Two heat sinks stand side by side on a common plate at their feet. Your part ties their tops together and carries the fan's handle. Datum: its centre, at the level of the sinks' shoulders on which it rests.

The shoulders are 54 mm deep, with M3 threads at (±32, ±22) for pan heads 5.6 mm across. The sinks may lean, so each pair of threads can be 0.8 mm out in x. Beyond x = ±38.5 the sinks rise above the shoulders.

The handle is 1.5 mm wire with upright legs at (0, ±22). They slide through your part and must be able to lean 30° to either side in x. Bent ends below catch on it when the fan is lifted, with 20 N in all. The sinks are hot enough to need a glove. We build 60,000 fans a year, with one each.

A flat sheet does this job: 5052-H32, 2 mm thick, pierced and blanked in one die, then tumbled and anodised. It measures 75 × 54 mm, which covers the shoulders and stops 1 mm short of the rising parts of the sinks.

The screw holes are slots, 4.8 × 3.4 mm, which allow 0.9 mm either way in x. The handle's holes are 3.2 mm: at 32° of lean the wire needs 1.5 / cos 32° + 2 × tan 32° = 3.0 mm.

Each leg pulls 10 N at the middle of a 64 mm span, so 160 N mm. Half the plate, less its hole, has 23.8 × 2² / 6 = 15.9 mm³, and the stress is 10 MPa. Every hole keeps at least 3 mm of metal to the edge, one and a half thicknesses, so the die doesn't bulge it.

The model, in CadQuery:

```python
"""Top plate."""

import cadquery as cq

M3_CLEAR = 3.4
SINK_DEPTH = 54
TOP_W, TOP_T, TOP_R, TOP_SCREW_X, TOP_HOLE_Y, HANDLE_HOLE = 75, 2, 1.5, 32, 22, 3.2
TOP_SLOT_L = 4.8  # slots under the screws' heads take up the lean of the two extrusions

plate = (
    cq.Workplane("XY")
    .box(TOP_W, SINK_DEPTH, TOP_T, centered=(True, True, False))
    .edges("|Z")
    .fillet(TOP_R)
)

slots = (
    cq.Workplane("XY")
    .rarray(2 * TOP_SCREW_X, 2 * TOP_HOLE_Y, 2, 2)
    .slot2D(TOP_SLOT_L, M3_CLEAR)
    .extrude(TOP_T)
)

handle_holes = (
    cq.Workplane("XY")
    .pushPoints([(0, -TOP_HOLE_Y), (0, TOP_HOLE_Y)])
    .circle(HANDLE_HOLE / 2)
    .extrude(TOP_T)
)

result = plate.cut(slots).cut(handle_holes)
```
